A servo's aluminium case, 65.8 × 30 mm with 2 mm corners, needs its lower end closed against dust and splashes, 20,000 times a year. Measured from the centre of the case's lower face, x toward the cable end, the case has a rebate 0.8 mm deep inside a 0.9 mm rim, with a 0.8 mm rubber cord to be squeezed on that rim, and four 2.5 mm screws with heads 4.2 mm across and 1.6 mm high come from below at x = ±29.6, y = ±11.7. Soldered tags hang down to z = −2.8, a rubber grommet 11 mm wide stands on this part at z = −3.4 with its inner face at x = 28.1 and must not give way when the lead is pushed in, a 5 mm wide board tab runs into the grommet along the centreline, and nothing may reach below z = −5.

The part is a shallow tray with a spigot, moulded in PA6-GF30, which also insulates the soldered tags above it. They clear the floor by 0.6 mm.

The spigot has 0.12 mm of play in the rebate and bottoms there. That fixes the seal's gap at 0.62 mm, a squeeze of 22% on the 0.8 mm cord, however hard the screws are tightened.

The corners are relieved by 1.3 mm for the screw heads, and the floor steps up over them to keep its thickness. Round each screw hole a gland of 3.45 mm takes a small rubber ring, which is squeezed between screw and wall.

Two ribs stand 0.1 mm behind the grommet and rise to 4 mm above the case's lower face, so a push on the lead ends in the cover and not in the solder. The 7.2 mm between them lets the board's tab through.

The part in build123d (millimetres):

```python
"""Bottom cover. Its origin lies on top of the band, 0.62 mm below the case's lower face.

Heights in the product (_Z, _z) count from the floor under the screw heads, 5 mm below that face.
"""

from build123d import *

BODY_L, BODY_W, CORNER_R = 65.8, 30, 2
BASE_Z = 0.3
CASE_Z = 5
DRAFT = 0.6  # of the mouldings, degrees
WALL = 1.4  # round the relieved corners
LEAD_IN = 0.3
RIM, REBATE, REBATE_R, SPIGOT_PLAY = 0.9, 0.8, 1.6, 0.12  # the case's end takes the spigot
SEAL_CORD, SEAL_SQUEEZE = 0.8, 0.18  # the spigot bottoms in the rebate at this squeeze
SEAL_GAP = SEAL_CORD - SEAL_SQUEEZE
GLAND_D = 3.45
GLAND_H = 0.8
SCREW_X, SCREW_Y = 29.6, 11.7  # long screws
BLOCK_R = 2.5
SPIGOT_WALL = 1.15
LONG_HOLE_D = 2.8
CASE_WALL = 1.8
RELIEF, RELIEF_R, RELIEF_Z, BASE_EDGE_R = 6, 2.5, 1.6, 0.6
RELIEF_REACH = RELIEF - (BODY_L / 2 - SCREW_X)
BASE_FLOOR_Z, STEP_Z = 1.6, 3
BACKSTOP_T, BACKSTOP_Y, BACKSTOP_W, BACKSTOP_Z, BACKSTOP_PLAY = 1.6, 5.9, 4.6, 9, 0.1  # two ribs take a push on the grommet
INNER_FLANGE_W = 11
INNER_FLANGE_T = 3
INNER_FLANGE_X = BODY_L / 2 - CASE_WALL - INNER_FLANGE_T
CORNERS = [(i * SCREW_X, j * SCREW_Y) for i in (1, -1) for j in (-1, 1)]


def levels(origin_z):
    """Sketch planes by their height in the product, for a piece whose origin lies at origin_z."""
    return lambda z: Plane.XY.offset(z - origin_z)


def corner_blocks(reach, radius):
    """The four corners of the case, from reach inside the long screws outward."""
    with BuildSketch(mode=Mode.PRIVATE) as blocks:
        with GridLocations(2 * (SCREW_X - reach) + BODY_W, 2 * (SCREW_Y - reach) + BODY_W, 2, 2):
            RectangleRounded(BODY_W, BODY_W, radius)
    return blocks.sketch


def inset(by, radius):
    """The outline of the case, set in on all sides."""
    with BuildSketch(mode=Mode.PRIVATE) as outline:
        RectangleRounded(BODY_L - 2 * by, BODY_W - 2 * by, radius)
    return outline.sketch


band_z, spigot_z = CASE_Z - SEAL_GAP, CASE_Z + REBATE
at = levels(band_z)
with BuildPart() as base:
    # Band with relieved corners, and the spigot that enters the case
    extrude(inset(0, CORNER_R), BASE_Z - band_z, taper=DRAFT)
    with BuildSketch(at(RELIEF_Z)):
        add(corner_blocks(RELIEF_REACH, RELIEF_R))
    extrude(amount=-RELIEF_Z, mode=Mode.SUBTRACT)
    fillet(base.faces().sort_by(Axis.Z)[0].edges(), BASE_EDGE_R)
    extrude(inset(RIM + SPIGOT_PLAY, REBATE_R), spigot_z - band_z)
    chamfer(base.faces().sort_by(Axis.Z)[-1].edges(), LEAD_IN)
    # Tray with screw bosses, and steps over the relieved corners
    with BuildSketch(at(spigot_z)):
        add(inset(RIM + SPIGOT_PLAY + SPIGOT_WALL, 1))
        add(corner_blocks(BLOCK_R, BLOCK_R), mode=Mode.SUBTRACT)
    extrude(amount=STEP_Z - spigot_z, taper=DRAFT, mode=Mode.SUBTRACT)
    with BuildSketch(at(STEP_Z)):
        add(inset(RIM + SPIGOT_PLAY + SPIGOT_WALL + 0.1, 1))
        add(corner_blocks(RELIEF_REACH + WALL, RELIEF_R + WALL), mode=Mode.SUBTRACT)
    extrude(amount=BASE_FLOOR_Z - STEP_Z, mode=Mode.SUBTRACT)
    # Seat of the grommet and the ribs behind it, screw holes and their glands
    with BuildSketch(at(CASE_Z)), Locations((BODY_L / 2, 0)):
        Rectangle(2 * (CASE_WALL + INNER_FLANGE_T), INNER_FLANGE_W + 2 * LEAD_IN)
    extrude(amount=REBATE, mode=Mode.SUBTRACT)
    with BuildSketch(at(BASE_FLOOR_Z)), Locations(*[(INNER_FLANGE_X - BACKSTOP_PLAY - BACKSTOP_T / 2, j * BACKSTOP_Y) for j in (-1, 1)]):
        Rectangle(BACKSTOP_T, BACKSTOP_W)
    extrude(amount=BACKSTOP_Z - BASE_FLOOR_Z, taper=DRAFT)
    chamfer(base.edges().group_by(Axis.Z)[-1], LEAD_IN)
    with BuildSketch(at(spigot_z)), Locations(*CORNERS):
        Circle(LONG_HOLE_D / 2)
    extrude(amount=-spigot_z, mode=Mode.SUBTRACT)
    with BuildSketch(at(RELIEF_Z)), Locations(*CORNERS):
        Circle(GLAND_D / 2)
    extrude(amount=GLAND_H, mode=Mode.SUBTRACT)

result = base.part
```
